Needed: 300 toothed shafts a year that turn the push of two opposed racks into half a turn of an output above.

Heights are in mm from the lower bearing's underside, on the shaft's axis.
- Lower bearing 8 x 16 x 5, at 0 to 5. Upper bearing 12 x 24 x 6, at 30.6 to 36.6.
- Racks: module 1, 20 degrees, stroke 22 for 180 degrees. Their axes are at height 14.6, and their reference lines lie 7.3 from the shaft's axis on both sides.
- The teeth run in a 17 mm bore, and the shaft goes in from above.
- The output has a slot 8.1 wide, with its mouth at 37.6 and its floor at 42.6. The shaft must drive it without pushing it up or down.
- At both ends of the stroke the slot lies along the racks, and a tooth of each rack points at the shaft's axis.
- Each rack pushes with up to 317 N, in both directions.

A stroke of 22 mm for half a turn sets the pitch radius at 7 mm, so module 1 gives 14 teeth. The racks' lines at 7.3 mm call for a profile shift of 0.3, which also avoids the undercut that 14 plain teeth would have. The tips reach 16.6 mm across and clear the 17 mm bore.

The torque is 2 x 317 N x 7 mm = 4.4 N m. I turn and hob the shaft from 16MnCr5, case-harden it and grind both journals. The tooth roots are 12.1 mm across, just over the 12 mm journal, so the hob can run out over it.

A 10.2 mm collar bears on the lower bearing's inner ring. At the top, two flats leave a tang 8 mm wide. Its length lies in line with two opposite teeth, so a tooth gap faces each rack when the slot lies along them. It ends 1 mm short of the slot's floor, and its shoulder stays 1 mm below the mouth. Its corners push with about 500 N.

CAD program (CadQuery, mm):

```python
"""Pinion shaft, drawn from its foot, which is 0.2 above the lower bearing's underside.

TOE_FLOOR, PINION_SEAT, PINION_FOOT, TANG_FROM and PINION_TOP are heights from a level 1.4 below that underside.
"""

from math import acos, cos, pi, radians, sin, tan
import cadquery as cq

LEAD_IN = 0.3
PINION_BEARING = (12, 24, 6)  # 6901
TOE_BEARING = (8, 16, 5)  # 688
JOURNAL_OVER = 0.009  # on the diameter; within m5 on both journals
TOE_FLOOR = 1.4
PINION_SEAT = 32
MODULE, TEETH, SHIFT, PRESSURE_ANGLE, BACKLASH = 1, 14, 0.3, 20, 0.08
PINION_FOOT, PINION_COLLAR = 1.6, (10.2, 1.6)
TANG_W, TANG_FROM, PINION_TOP, TANG_EDGE = 8, 38, 43, 0.4
PITCH_R = MODULE * TEETH / 2
TIP_R = PITCH_R + MODULE * (1 + SHIFT)


def pinion_teeth():
    """The involute outline, with a tooth on +x."""
    alpha, root = radians(PRESSURE_ANGLE), TIP_R - 2.25 * MODULE
    base = PITCH_R * cos(alpha)
    at_base = (pi * MODULE / 2 + 2 * SHIFT * MODULE * tan(alpha) - BACKLASH / 2) / (2 * PITCH_R) + tan(alpha) - alpha
    flank = [(r, at_base - tan(acos(base / r)) + acos(base / r)) for r in (base + (TIP_R - base) * k / 4 for k in range(5))]
    teeth = cq.Workplane("XY").moveTo(root * cos(at_base), -root * sin(at_base))
    for tooth in range(TEETH):
        middle, step = 2 * pi * tooth / TEETH, 2 * pi / TEETH
        at = lambda r, angle: (r * cos(middle + angle), r * sin(middle + angle))
        teeth = (
            teeth.lineTo(*at(base, -at_base))
            .spline([at(r, -angle) for r, angle in flank[1:]], includeCurrent=True)
            .threePointArc(at(TIP_R, 0), at(TIP_R, flank[-1][1]))
            .spline([at(r, angle) for r, angle in flank[-2::-1]], includeCurrent=True)
            .lineTo(*at(root, at_base))
            .threePointArc(at(root, step / 2), at(root, step - at_base))
        )
    return teeth.close()


def pinion_profile(stock=0):
    """The pinion shaft's outside from its foot, as (radius, height) corners, with stock on the journals."""
    toe, top = [(bearing[0] + JOURNAL_OVER) / 2 + stock for bearing in (TOE_BEARING, PINION_BEARING)]
    shoulder, seat, end = TOE_FLOOR + TOE_BEARING[2] - PINION_FOOT, PINION_SEAT - PINION_FOOT, PINION_TOP - PINION_FOOT
    collar, teeth = PINION_COLLAR[0] / 2, shoulder + PINION_COLLAR[1]
    return [(toe - LEAD_IN - stock, 0), (toe, LEAD_IN + stock), (toe, shoulder), (collar, shoulder), (collar, teeth), (TIP_R - 0.5, teeth), (TIP_R, teeth + 0.5), (TIP_R, seat),
            (top, seat), (top, end - 0.5 - stock), (top - 0.5 - stock, end)]


outside = pinion_profile()
pinion = (
    cq.Workplane("XZ")
    .polyline([(0, 0), *outside, (0, outside[-1][1])])
    .close()
    .revolve(360, (0, 0, 0), (0, 1, 0))
    .intersect(pinion_teeth().extrude(PINION_TOP))
)

flat, foot, top = TANG_W / 2, TANG_FROM - PINION_FOOT, PINION_TOP - PINION_FOOT
beside_tang = (
    cq.Workplane("YZ")
    .polyline([(flat, foot), (TIP_R, foot), (TIP_R, top), (flat - TANG_EDGE, top), (flat, top - TANG_EDGE)])
    .close()
    .extrude(TIP_R, both=True)
)
pinion = pinion.cut(beside_tang).cut(beside_tang.mirror("XZ"))

result = pinion
```
